Once a stator is wound, every slot holds the sides of two coils, often of different phases. One piece must close the slot's mouth and keep the two apart. Distances are from the motor's axis.

- Liner lips across the mouth: inner face at 42.78, slot 10.96 wide there inside the liner.
- Coils: undersides would meet at 45.3 in the slot's middle, and fall 15° towards the lips on each side.
- Between the coils a lane 2.8 wide runs out to the liner's floor at 60.2.
- Stack 90 long; coil heads continue beyond both ends and need parting there too.
- Pushed in from one end after winding, then varnished.
- 220 V, about 130 °C.
- 72,000 a year.

Closing the mouth needs a flat strip, and parting the phases needs a wall at right angles to it. Together they make a tee of constant section, so the piece is simply sawn from a profile. PBT with 30% glass is stiff enough to be pushed through 90 mm of slot.

The head is 10.6 wide and lies on the liner's lips. Its back slopes 15° each way to match the coils: 1.1 thick at the edges, 2.1 at the stem. It thus fills the space under the wire without taking any from it.

The stem is 2.7 wide, with 0.05 of play on each side, and ends at 60.15, just short of the floor. At 106 long the wedge stands 8 out of each end, where it still parts the coil heads.

CAD program (CadQuery, mm):

```python
"""Slot wedge. A tee. Its head lies on the liner's lips and closes the slot's mouth.
Its stem is the phase separator: it fills the needle's lane down to the floor, and runs on between the coils' heads.
x = 0 is the head's underside, 42.8 from the motor's axis, and x points away from that axis; z runs along the slot."""

from math import cos, radians, tan
import cadquery as cq

TEETH, SHEETS, SHEET_T = 12, 180, 0.5
STACK = SHEETS * SHEET_T
SLOT_TOP = 42.5
SLOT_FLOOR = 60.5
HALF_PITCH = 180 / TEETH
LINER_T = 0.25
LINER_PLAY = 0.03
COIL_IN = 43.8
COIL_GAP = 0.3
LANE = 2.8  # stays free down the middle of each slot, for a winding needle of 2.2
WEDGE_W, WEDGE_PLAY, WEDGE_OVER = 10.6, 0.05, 8


def lean(height, angle):
    return height * tan(radians(angle))


WEDGE_BASE = SLOT_TOP + LINER_PLAY + LINER_T + 0.02
WEDGE_L = STACK + 2 * WEDGE_OVER
WEDGE_RIDGE = (COIL_IN - WEDGE_PLAY) / cos(radians(HALF_PITCH)) - WEDGE_BASE
STEM_W, STEM_H = LANE - 2 * WEDGE_PLAY, SLOT_FLOOR - COIL_GAP - WEDGE_PLAY - WEDGE_BASE
WEDGE_SIDE = [
    (0, WEDGE_W / 2),
    (WEDGE_RIDGE - lean(WEDGE_W / 2, HALF_PITCH), WEDGE_W / 2),
    (WEDGE_RIDGE - lean(STEM_W / 2, HALF_PITCH), STEM_W / 2),
    (STEM_H, STEM_W / 2),
]
WEDGE = [(u, -v) for u, v in WEDGE_SIDE] + WEDGE_SIDE[::-1]

wedge = cq.Workplane("XY").polyline(WEDGE).close().extrude(WEDGE_L)

result = wedge
```
